Under the wrist of a demolition arm sits a rotary drive with a vertical axis. This piece joins the tool carrier to the drive's lower face.

- Drive: eight M12 threads, 22 mm deep, evenly spaced on a 160 mm circle, the first 22.5° from straight ahead. The face must stay flat when bolted. Screws go in from below.
- Carrier: two upright cheeks, 8 mm thick, with 224 mm between them. Their feet stand on this piece from 175 to 290 mm ahead of the drive's axis, and are welded inside and outside.
- The tool and its load hang out ahead, and bend the joint with 2.4 kN m.
- Spray and concrete dust, painted.

Nothing limits the room below. Five are needed a year.

Between the screws and the cheeks this piece is a plate in bending, which sets its thickness. It is 264 mm wide. At 20 mm its modulus is 264 x 20² / 6 = 17,600 mm³, and 2.4 kN m gives 136 MPa. At 12 mm it would be 380 MPa, above the yield of S355. A thick plate also stays flatter under the drive after welding.

The width leaves 12 mm outside each cheek for the outer weld. Ahead, the plate runs 30 mm past the cheeks' feet, to 320 mm; behind, it ends at 115 mm, round the screw circle.

The outline is plasma-cut from S355. The eight 13.5 mm holes are drilled in a jig, since a plasma hole is too rough and tapered for a screw that must clamp evenly. The most loaded screw carries about 7 kN.

CAD program (build123d, mm):

```python
"""Carrier base."""

import math
from build123d import *

CLEAR = {3: 3.4, 4: 4.5, 5: 5.5, 6: 6.6, 8: 9, 10: 11, 12: 13.5, 14: 15.5, 16: 17.5, 20: 22, 36: 39}
DRIVE_CIRCLE = 160
CARRIER_HALF = 112
CARRIER_BASE_T = 20


def outline(*corners):
    """A face through corners (x, y) or (x, y, radius)."""
    points, stops = [Vector(*c[:2]) for c in corners], []
    for k, p in enumerate(points):
        r = corners[k][2] if len(corners[k]) > 2 else 0
        back, on = (points[k - 1] - p).normalized(), (points[(k + 1) % len(points)] - p).normalized()
        half = math.radians(back.get_angle(on)) / 2
        reach = r / math.tan(half)
        stops.append((p + back * reach, p + (back + on).normalized() * (r / math.sin(half) - r) if r else None, p + on * reach))
    edges = []
    for k, (first, middle, last) in enumerate(stops):
        if (first - stops[k - 1][2]).length > 1e-6:
            edges.append(Edge.make_line(stops[k - 1][2], first))
        if middle is not None:
            edges.append(Edge.make_three_point_arc(first, middle, last))
    face = Face(Wire(edges))
    return face if face.normal_at().Z > 0 else outline(*corners[::-1])


def oblong(x0, x1, y0, y1, r=0):
    return outline((x0, y0, r), (x1, y0, r), (x1, y1, r), (x0, y1, r))


def polar(r, degrees):
    return r * math.cos(math.radians(degrees)), r * math.sin(math.radians(degrees))


def circle_of(d, count, start=0):
    return [polar(d / 2, start + 360 * k / count) for k in range(count)]


with BuildPart() as base:
    extrude(oblong(-115, 320, -CARRIER_HALF - 20, CARRIER_HALF + 20, 30), amount=CARRIER_BASE_T)
    with Locations(*circle_of(DRIVE_CIRCLE, 8, 22.5)):
        Hole(CLEAR[12] / 2)

result = base.part
```
